The gripper of a toy robot needs a driven gear that lets go when the hands are blocked. Inside it sits a sprung acetal star with two opposite noses. Their tips stand at radius 9.6, with flanks at 35 degrees, from z 3.8 to 9.6. The star's 4.1 mm spindle passes on through the gear along z and carries it.

The gear drives an acetal mate one to one: 18 teeth, module 1, no profile shift, 18 mm away, from z -2.6 to 1.4. On the mate's axis a collar of 9 mm diameter stands from z 8.3 to 10.1. The frame encloses the gear: its bearing boss for the spindle ends at z -3.3, and its opposite wall stands at z 10.3.

The star should slip at 75 mN m, equally in both directions, greased. The speed is 39 rpm. One in each robot, 50,000 a year.

Slip in both directions calls for symmetrical notches, and the one-to-one drive fixes 18 teeth of module 1. Gear and notched drum are one injection moulding in PA6, which runs well against the acetal star and mate.

The drum is 22 mm across and has 18 V notches between radii 9 and 9.65. The noses, at 9.6, reach almost to their bottoms and must spring in 0.6 mm to pass a crest. A cone at the mouth presses them in during assembly. The slip torque depends on grease and has to be tested.

The teeth run from z -3.1 to 2 and cover the mate's full face. At slip they carry 75 / 9 = 8.3 N, little for this width. The drum begins at z 2, clear of the mate's teeth, and passes the 9 mm collar with 2.5 mm to spare. The gear's end stays 0.2 mm off the frame's boss, and the drum's mouth 0.5 mm off the opposite wall.

The bore is 4.2 mm and widens toward the drum. A ring groove behind the teeth keeps the walls even.

The model, in build123d:

```python
"""Grip clutch gear."""

import math
from build123d import *

PLAN = Plane.XY
STANDING = (Align.CENTER, Align.CENTER, Align.MIN)
RIB_DRAFT = 0.6  # ribs, bosses and bores
LEAD_IN = 0.4  # chamfers on bores, sockets and shaft ends
COARSE = 1
PRESSURE = math.radians(20)
PINION_Z, WHEEL_Z = 12, 24  # another pair of gears in the robot, also 18 mm apart
GRIP_Z = (PINION_Z + WHEEL_Z) // 2  # both of the grip's gears
DRUM_D, DRUM_FLOOR, DRUM_MOUTH = 22, 3.6, 9.8  # the drum's diameter, and the z of its floor and mouth
FRAME_NOTCHES = (18, 9, 9.65)


def zigzag(count, root, tip):
    """A ring of V teeth, with a tip on +x."""
    return tuple(tuple(Vector(root if k % 2 else tip, 0).rotate(Axis.Z, 180 * k / count))[:2] for k in range(2 * count))


def shrunk(outline, by):
    """The outline with every side moved in."""
    points = [Vector(p) for p in outline]
    turn = math.copysign(90, sum(a.cross(b).Z for a, b in zip(points, points[1:] + points[:1])))
    inward = [(b - a).normalized().rotate(Axis.Z, turn) for a, b in zip(points, points[1:] + points[:1])]
    return [tuple(p + (m + n) * by / (1 + m.dot(n)))[:2] for p, m, n in zip(points, inward[-1:] + inward, inward)]


def slope(length, draft):
    return abs(length) * math.tan(math.radians(draft))


def prism(plane, start, end, outline, draft=0):
    """An outline extruded from one offset of the plane to another; draft narrows it toward the end."""
    with BuildPart() as feature:
        with BuildSketch(plane.offset(start)):
            Polygon(*outline, align=None)
        if draft:
            with BuildSketch(plane.offset(end)):
                Polygon(*shrunk(outline, slope(end - start, draft)), align=None)
            loft(ruled=True)
        else:
            extrude(amount=end - start, dir=plane.z_dir)
    return feature.solid()


def peg(plane, start, end, at, d, draft=0):
    """A round post or hole from one offset of the plane to another; draft narrows it toward the end."""
    foot = Plane(plane.from_local_coords((*at, start)), plane.x_dir, plane.z_dir * math.copysign(1, end - start))
    with BuildPart() as feature:
        with Locations(foot):
            if draft:
                Cone(d / 2, d / 2 - slope(end - start, draft), abs(end - start), align=STANDING)
            else:
                Cylinder(d / 2, abs(end - start), align=STANDING)
    return feature.solid()


def lead_in(plane, mouth, way, at, d, size=LEAD_IN):
    """The chamfer at the mouth of a bore that runs on along the plane's normal (1) or against it (-1)."""
    return peg(plane, mouth, mouth + way * (size + 0.2), at, d + 2 * size, 45)


def turned(profile, plane=PLAN, arc=360):
    """A profile of (radius, height) revolved about the plane's normal."""
    with BuildPart() as feature:
        with BuildSketch(Plane(plane.origin, plane.x_dir, -plane.y_dir)):
            Polygon(*profile, align=None)
        revolve(axis=Axis(plane.origin, plane.z_dir), revolution_arc=arc)
    return feature.solid()


def involute(module, teeth, shift=0):
    """A gear's outline, with a tooth on +x and a quarter of a module of backlash to the pair."""
    pitch = module * teeth / 2
    base, tip, root = pitch * math.cos(PRESSURE), pitch + module * (0.9 + shift), pitch - module * (1.15 - shift)
    low, edges = max(base, root), []

    def flank(r, tooth, side):
        roll = math.acos(min(base / r, 1))
        half = (math.pi / 2 + 2 * shift * math.tan(PRESSURE) - 0.12) / teeth + math.tan(PRESSURE) - PRESSURE - math.tan(roll) + roll
        return Vector(r, 0).rotate(Axis.Z, 360 * tooth / teeth + side * math.degrees(half))

    for k in range(teeth):
        for side in (-1, 1):
            edges.append(Edge.make_three_point_arc(*(flank(r, k, side) for r in (root, (low + tip) / 2, tip))))
        edges += [Edge.make_line(flank(tip, k, -1), flank(tip, k, 1)), Edge.make_line(flank(root, k, 1), flank(root, k + 1, -1))]
    return Face(Wire(edges))


def toothed(module, teeth, shift, z0, z1):
    with BuildPart() as feature:
        with BuildSketch(PLAN.offset(z0)):
            add(involute(module, teeth, shift))
        extrude(amount=z1 - z0, dir=(0, 0, 1))
    return feature.solid()


SPINDLE_D = 4


def drum_room(notches, inner, outer):
    """The inside of a clutch's drum: V notches, and a cone that presses the star's noses in."""
    return prism(PLAN, DRUM_FLOOR, DRUM_MOUTH + 0.2, zigzag(notches, inner, outer), -RIB_DRAFT).fuse(lead_in(PLAN, DRUM_MOUTH, -1, (0, 0), 2 * inner, 0.9))


teeth = GRIP_Z
shift = 0

with BuildPart() as gear:
    add(toothed(COARSE, teeth, shift, -3.1, 2))
    add(peg(PLAN, 2, DRUM_MOUTH, (0, 0), DRUM_D, RIB_DRAFT))
    add(drum_room(*FRAME_NOTCHES), mode=Mode.SUBTRACT)
    add([peg(PLAN, -3.1, DRUM_FLOOR, (0, 0), SPINDLE_D + 0.2, -RIB_DRAFT), lead_in(PLAN, DRUM_FLOOR, -1, (0, 0), SPINDLE_D + 0.34)], mode=Mode.SUBTRACT)
    if teeth > PINION_Z:
        add(turned(((3.8, -3.1), (3.9, 2), (6.1, 2), (6.2, -3.1))), mode=Mode.SUBTRACT)

result = gear.part
```
